A reduction gear in a toy's head takes its drive from a 9-tooth pinion 14.75 mm away and passes it to a 40-tooth wheel 12.25 mm away, at 560 rpm and up to 1.7 mN m; both are module 0.5 and 20°, with profile shifts of +0.3 and −0.3. It turns, greased, on a fixed 1.5 mm steel pin between faces at 2.8 and 13.1 mm from the gearbox's seam, where the driving teeth lie at 11.2 to 13.3 and the driven wheel at 9.5 to 11.1. The first mesh needs 0.14 mm of backlash, which the small driving teeth can't spare; 60,000 gears are needed a year.

Centre distances fix the teeth: 2 × 14.75 / 0.5 − 9 = 50 on the wheel, and 2 × 12.25 / 0.5 − 40 = 9 on the pinion. The wheel is shifted by −0.3 and its teeth are thinned by the 0.14 mm of backlash. The pinion is shifted by +0.3, which strengthens its roots.

Wheel and pinion are moulded as one piece in acetal, which runs well on steel and leaves no joint to slip. The wheel lies at 11.6 to 13.0, 0.5 mm clear of the driven wheel. The pinion starts at 9.1, 0.4 mm before the teeth that it drives.

A 3.4 mm sleeve, just inside the pinion's roots, reaches down to 2.9 and leaves 0.1 mm of float at each end. The bore is 1.6 mm over its outer 5 mm, which take in all the teeth, and widens slightly along the sleeve, so the core pin comes out.

CAD program (FreeCAD, mm):

```python
"""Green gear."""

import math

import FreeCAD as App
import Part
from FreeCAD import Vector

FINE_DRAFT = 0.6  # posts, ribs and bores
WALL = 1.1
MODULE = 0.5
PRESSURE_ANGLE = 20
BACKLASH = 0.14  # off the wheel's teeth, so that its pinion keeps full tips
SHIFT = 0.3  # plus on pinions, minus on their wheels
GREEN_TEETH, GREEN_PINION = 50, 9
PIN_D = 1.5
PIN_PLAY = 0.1
GREEN_X, RED_X = 11.6, 9.5  # inner faces of the wheels
GREEN_FACE = 1.4  # leaves room for the stub of its gate under the gearbox's wall
CROWN_X = (2.9, 4.1)
GEAR_SLEEVE, PINION_OVER = 3.4, 0.4  # the hub within a pinion's roots; how far a pinion is wider than its wheel


def polar(r, angle):
    return Vector(r * math.cos(math.radians(angle)), r * math.sin(math.radians(angle)), 0)


def slope(length, angle):
    return length * math.tan(math.radians(angle))


GREEN_SPAN = (CROWN_X[0], GREEN_X + GREEN_FACE)


def drawn(face, start, end):
    """The face extruded from one height to another."""
    return face.translated(Vector(0, 0, start)).extrude(Vector(0, 0, end - start))


def turned(profile):
    """A body of revolution about z through points (radius, z)."""
    points = [Vector(r, 0, z) for r, z in profile]
    face = Part.Face(Part.makePolygon(points + points[:1]))
    return face.revolve(Vector(0, 0, 0), Vector(0, 0, 1), 360)


def teeth(count, shift=0.0):
    """An involute gear's outline, with a tooth on +x."""
    pitch, alpha = MODULE * count / 2, math.radians(PRESSURE_ANGLE)
    base, root, tip = pitch * math.cos(alpha), pitch + MODULE * (shift - 1.3), pitch + MODULE * (shift + 0.95)

    def half(r):
        roll = math.acos(min(base / r, 1))
        thickness = MODULE * (math.pi / 2 + 2 * shift * math.tan(alpha)) - BACKLASH * (1 - shift / SHIFT) / 2
        return math.degrees(thickness / (2 * pitch) + math.tan(alpha) - alpha - math.tan(roll) + roll)

    foot = max(base, root)
    radii = (root, (foot + tip) / 2, tip) if foot - root < 0.1 else (root, foot + 0.3 * (tip - foot), tip)
    edges = []
    for k in range(count):
        angle = k * 360 / count
        rising = [polar(r, angle - half(r)) for r in radii]
        falling = [polar(r, angle + half(r)) for r in reversed(radii)]
        following = polar(root, (k + 1) % count * 360 / count - half(root))
        edges += [
            Part.Arc(*rising).toShape(),
            Part.LineSegment(rising[-1], falling[0]).toShape(),
            Part.Arc(*falling).toShape(),
            Part.LineSegment(falling[-1], following).toShape(),
        ]
    return Part.Face(Part.Wire(edges))


def pin_bore(start, end, relief):
    """The bore in which a head gear runs on its pin, with a lead-in at each end, and drafted over the relief at its start."""
    r = (PIN_D + PIN_PLAY) / 2
    mouth = r + slope(relief, FINE_DRAFT)
    return turned([(0, start), (mouth + 0.2, start), (mouth, start + 0.2), (r, start + relief), (r, end - 0.2), (r + 0.2, end), (0, end)])


start, end = RED_X - PINION_OVER, GREEN_SPAN[1]
wheel = drawn(teeth(GREEN_TEETH, -SHIFT), GREEN_X, end)
pinion = drawn(teeth(GREEN_PINION, SHIFT), start, GREEN_X)
length = start - GREEN_SPAN[0]
sleeve = Part.makeCone(GEAR_SLEEVE / 2 - slope(length, FINE_DRAFT), GEAR_SLEEVE / 2, length, Vector(0, 0, GREEN_SPAN[0]))
gear = wheel.fuse([pinion, sleeve]).removeSplitter()
gear = gear.cut(pin_bore(*GREEN_SPAN, length - WALL))

result = gear.removeSplitter()
Part.show(result)
```
